The hydraulic power unit of a pallet truck has to hang on an upright steel wall, 15 mm thick. Fitters reach it only from the front; the wall's back is covered by another frame.

The unit's valve block has two M10 threads in the face toward the wall, 82 mm apart on a level line. Their midpoint is the datum. The block is 110 mm wide and reaches 30 mm up and down. A motor of Ø114 stands on it and a tank of Ø126 hangs below, both on an axis 68 mm in front of the block's face. The wall is free for 105 mm to each side and may be tapped anywhere.

With oil the unit weighs 15 kg; allow for threefold shocks. It must come out complete. One per truck, 300 a year.

The block's threads face the wall, so nobody can reach their bolts once the unit hangs there. An adapter plate solves that. It is bolted to the unit on the bench with two M10 countersunk screws, whose heads lie flush against the wall. Then four M8 screws from the front hold the plate.

Those four stand 140 mm apart, 70 mm either side of the middle. There a key passes outside the motor's 57 mm radius. The plate is 164 × 90 mm and sits 18 mm above the datum.

Load is small: with the plate's thickness, 450 N × 78 mm = 35 Nm, or about 400 N of pull on each upper screw. The thickness of 10 mm comes from the countersinks, which are 6.2 mm deep. Mild steel S235, laser-cut, countersunk and zinc-plated, is enough.

The part in CadQuery (millimetres):

```python
"""Pump plate. The power unit comes out with it, toward the front.

X points to the wall and Z up. The valve block's face lies on x = 0, and the datum between its two threads at y = 152, z = 595."""

import cadquery as cq

CLEAR = {3: 3.4, 4: 4.5, 5: 5.5, 6: 6.6, 8: 9, 10: 11, 12: 13.5}  # ISO 273
PUMP_Y = 152
PUMP_Z = 595
PUMP_HOLES = 82
PUMP_PLATE_T = 10

PUMP_PLATE_AT = (PUMP_Y, PUMP_Z + 18)

plate = (
    cq.Workplane("YZ", origin=(0, *PUMP_PLATE_AT))
    .rect(164, 90)
    .extrude(PUMP_PLATE_T)
    .edges("|X")
    .fillet(6)
    .faces(">X")
    .workplane(origin=(PUMP_PLATE_T, *PUMP_PLATE_AT))
    .rarray(140, 44, 2, 2)
    .hole(CLEAR[8])
    # Countersinks for ISO 10642 heads.
    .faces(">X")
    .workplane(origin=(PUMP_PLATE_T, PUMP_Y, PUMP_Z))
    .rarray(PUMP_HOLES, 1, 2, 1)
    .cskHole(CLEAR[10], 2 * 1.12 * 10, 90)
)

result = plate
```
